- Carries the handle and index pin of a dividing head, and turns its worm shaft.
- Datum: the shaft's axis and the arm's inner face.
- The pin must reach hole circles with radii of 27 to 47 mm, in steps of 4.
- Shaft: 14 mm with two flats 9.97 mm apart, from the datum face to 11.5 mm. Its end takes an M6 screw with a washer 21 mm across and 4 mm thick.
- Handle sleeve: 14.04 mm in diameter over its first 12 mm, then a 16 mm collar that rests on the arm's outer face. It must sit fast and square.
- The milling table lies 65 mm from the axis, and the arm turns past it.
- Load: 2 Nm of hand torque, as up to 74 N on a grip centred 46 mm out from the datum face.
- Oil, coolant and handling; 1,500 a year.

Six radii call for an arm that slides, so it has a slot that fits the shaft's flats and is clamped by the end screw. The slot is 10 mm wide. Its rounded ends are centred 33 mm apart, enough to bring the sleeve from 27 to 47 mm without the flats running into the curves.

I mill the arm from C45 flat bar and zinc plate it. At 12 mm thick it stands 0.5 mm above the shaft's end, so the washer grips the arm. The same 12 mm gives the sleeve a long seat, pressed into a 14 mm hole with 0.04 mm interference.

A width of 24.5 mm supports the whole washer inside the chamfered edge and leaves 7.25 mm beside the slot. Strength isn't the issue: the grip's 74 N x 40 mm = 3.0 Nm of twist makes about 10 MPa. On the outermost circle the round end reaches 59.3 mm, so the table stays almost 6 mm clear.

CAD program (build123d, mm):

```python
"""Crank arm."""

from build123d import *

CIRCLE_R = range(27, 48, 4)
CRANK_T = 12
CRANK_W = 24.5
CRANK_R = CIRCLE_R[4]
CRANK_TAIL = -12
CRANK_SLOT = 21
FLATS = 10
CRANK_EDGE = 0.8
BARREL_D = 14

with BuildPart() as arm:
    with BuildSketch():
        SlotCenterPoint(((CRANK_TAIL + CRANK_R) / 2, 0), (CRANK_R, 0), CRANK_W)
    extrude(amount=CRANK_T)
    chamfer(arm.edges().group_by(Axis.Z)[-1], CRANK_EDGE)
    with BuildSketch():
        SlotCenterPoint(((CRANK_TAIL + CRANK_SLOT) / 2, 0), (CRANK_SLOT, 0), FLATS)
        with Locations((CRANK_R, 0)):
            Circle(BARREL_D / 2)
    extrude(amount=CRANK_T, mode=Mode.SUBTRACT)

result = arm.part
```
